Behind a racing quadcopter lies a straight radio antenna, 150 mm long and 3.4 g, held at two places. This part holds it at one of them, from a round post on the deck. The datum is the centre of the post's foot.

- The post is 5 mm thick and 28 mm high, and is pushed in before the roof goes on.
- The antenna runs crosswise, 16.4 mm aft and 9.7 mm below the datum. It is 4 mm thick where it is held; its end caps, 3.8 mm thick, can't be removed.
- The deck and the arm under it reach 4.3 mm aft of the post's axis.
- From 7 mm up, a circuit board's edge passes 4 mm from that axis.
- When the craft stands without its battery pack, the ground is 13 mm below the datum.
- Crashes and grass pull at the antenna.
- Needed: 2,400 a year, with no loose fasteners.

No fasteners and rough treatment point to a part that grips by stretching, so it is moulded in TPU.

A sleeve 8 mm high has a 4.6 mm bore that stretches over the 5 mm post. Its outside is 7.3 mm, which leaves about 0.3 mm to the circuit board once it is stretched. The bore widens slightly upward, so the mould's pin draws out.

From the sleeve a stay 3.5 mm thick runs aft above the deck's edge, then down to the antenna. It ends in a closed eye of 3.8 mm. The end cap just passes through, and the eye then grips the 4 mm neck. An open clip would be easier to fit, but grass could pull the antenna out of it.

The stay goes on below the eye to the ground level, 13 mm down, so without the pack the craft's tail touches on TPU and not on the antenna. The mould halves part in the plane of the stay, and one slide forms the sleeve's bore and top.

The part in build123d (millimetres):

```python
"""Receiver antenna holder. Its origin is the foot of the standoff."""

from math import radians, tan
from build123d import *

PAD_T = 3
PLATE_T = 2
ARM_T = 6
Z_ARM = PAD_T + PLATE_T
Z_DECK = Z_ARM + ARM_T
Z_POST = Z_DECK + PLATE_T
POST_Y = 26
DRAFT = 0.6
SLEEVE_D = 7.3
SLEEVE_H = 8
SLEEVE_BORE = 4.6  # it stretches over the standoff and grips it
DIPOLE_Y = 42.4
DIPOLE_Z = 3.3
STAY_T = 3.5
STAY_EYE = 3.8  # a closed eye, which passes the antenna's cap and grips its neck
UP = (Align.CENTER, Align.CENTER, Align.MIN)


def outline(rows):
    """A face with rounded corners from rows of x, y and radius."""
    with BuildSketch(mode=Mode.PRIVATE) as shape:
        with BuildLine():
            FilletPolyline(*[row[:2] for row in rows], radius=[row[2] for row in rows], close=True)
        make_face()
    face = shape.sketch.face()
    return face if face.normal_at().Z > 0 else -face


def turned(points):
    """A profile of radius and height, to be revolved about z."""
    with BuildSketch(Plane.XZ, mode=Mode.PRIVATE) as profile:
        Polygon(*points, align=None)
    return profile.sketch


def sleeve_bore(z0, z1, bore=SLEEVE_BORE):
    """Room for a standoff: narrowest at z0, it widens toward z1."""
    return turned([(0, z0), (bore / 2, z0), (bore / 2 + abs(z1 - z0) * tan(radians(DRAFT)), z1), (0, z1)])


eye = (DIPOLE_Y - POST_Y, DIPOLE_Z - Z_POST)
stay = [(2, 1, 0.3), (6, 1, 2), (eye[0] - DIPOLE_Z, eye[1] + 2, 2), (eye[0] - DIPOLE_Z, -Z_POST, 0.8), (eye[0] + DIPOLE_Z, -Z_POST, 0.8),
        (eye[0] + DIPOLE_Z, eye[1] + 3, 4), (7, SLEEVE_H - 1, 4), (2, SLEEVE_H - 1, 0.3)]
with BuildPart() as holder:
    with BuildSketch(Plane.YZ):
        add(outline(stay))
        with Locations(eye):
            Circle(STAY_EYE / 2, mode=Mode.SUBTRACT)
    extrude(amount=STAY_T / 2, both=True)
    Cylinder(SLEEVE_D / 2, SLEEVE_H, align=UP)
    revolve(sleeve_bore(0, SLEEVE_H), Axis.Z, mode=Mode.SUBTRACT)

result = holder.part
```
